Turning this part by a quarter locks a drone's camera door. It is worked by thumb and finger, often in rain.

Heights are from the outer end of the door's boss, which stands 0.6 mm proud of the door's outer face; positive outward.

- Door: an 8.3 mm bore through a boss that ends at -6.7.
- Lock cam: 2 mm steel, outer face at -7, pulled inward by its catch. Its hole is 8.3 mm round with flats 5.3 mm apart, and the part must turn it.
- A 2.9 x 9.5 mm tapping screw with a 0.5 mm washer holds the cam from inside; the washer's seat is at -9.
- A spring washer between boss and cam pulls inward with 15 N.
- Hand torque up to 0.5 N m.
- The user must see at a glance which way it points.
- Quantity: 1,500 a year.

Hand torque has to pass through a stem that fits an 8.3 mm bore, so I mould the knob in glass-filled nylon.

The stem is 8 mm at the skirt and narrows slightly for draft. At -7 it steps down to two flats 5 mm apart: the cam seats on the step and is driven by the flats. There, with the round ends and the screw's hole allowed for, 0.5 N m gives about 12 MPa in shear. The stem ends at -8.9, 0.1 mm short of the cam's inner face, so the washer clamps the cam and not the stem. A cored 2.5 mm hole takes the screw.

Outside, a 2 mm skirt covers the bore. The grip is 28 mm long, 8 mm wide at its foot and 9 mm high overall. It tapers to one end, so it points like a hand on a dial. Two pockets from below, 5 mm deep, keep the thick grip from sinking. The mould parts half way up the skirt.

The model, in CadQuery:

```python
"""Payload knob."""

import math
import cadquery as cq

PLATE = 2
LEAST_DRAFT = 0.65
KNOB_STEM = 8
KNOB_FLATS = 5
KNOB_HIGH = 9
KNOB_SKIRT = [(-10, 10), (20, 10), (20, -8), (2, -23), (-10, -8)]
KNOB_GRIP, KNOB_DOT = [(-4, 9), (4, 9), (3.5, -4), (1.5, -19), (-1.5, -19), (-3.5, -4)], (12, -9.5)
CAM_SEAT = 7
PILOT = 2.4


def tan(degrees):
    return math.tan(math.radians(degrees))


def outline(points, radius):
    """A polygon with rounded corners."""
    return cq.Sketch().polygon([*points, points[0]]).vertices().fillet(radius).reset()


def cored(mouth_d, depth):
    """Sizes of a cored hole, that narrows from its mouth by the draft."""
    return mouth_d / 2, mouth_d / 2 - depth * tan(LEAST_DRAFT), depth


skirt, stem = 2, CAM_SEAT + PLATE - 0.1
grip = (
    cq.Workplane("XY")
    .placeSketch(
        outline(KNOB_GRIP, 1.2).moved(cq.Location((0, 0, skirt))),
        outline([(0.45 * x, 0.8 * y) for x, y in KNOB_GRIP], 0.5).moved(cq.Location((0, 0, KNOB_HIGH))),
    )
    .loft()
)
dot = cq.Workplane("XY", origin=(*KNOB_DOT, skirt)).circle(1.5).extrude(-0.6)

# two flats drive the cam
flats = (
    cq.Workplane("XY", origin=(0, 0, -CAM_SEAT))
    .circle(cored(KNOB_STEM, CAM_SEAT)[1])
    .extrude(CAM_SEAT - stem)
    .intersect(cq.Workplane("XY").box(KNOB_FLATS, KNOB_STEM, 3 * stem))
)

# cored out
pockets = (
    cq.Workplane("XY")
    .moveTo(0, 6.2)
    .slot2D(4.4, 2.6)
    .moveTo(0, -8.6)
    .slot2D(7.6, 2.8, 90)
    .extrude(5, taper=7)
)

knob = (
    cq.Workplane("XY")
    .placeSketch(outline(KNOB_SKIRT, 7))
    .extrude(skirt)
    .union(grip)
    .cut(dot)
    .union(cq.Solid.makeCone(*cored(KNOB_STEM, CAM_SEAT), cq.Vector(0, 0, 0), cq.Vector(0, 0, -1)))
    .union(flats)
    .cut(cq.Solid.makeCone(*cored(PILOT + 0.1, stem + 5), cq.Vector(0, 0, -stem), cq.Vector(0, 0, 1)))
    .cut(pockets)
)

result = knob
```
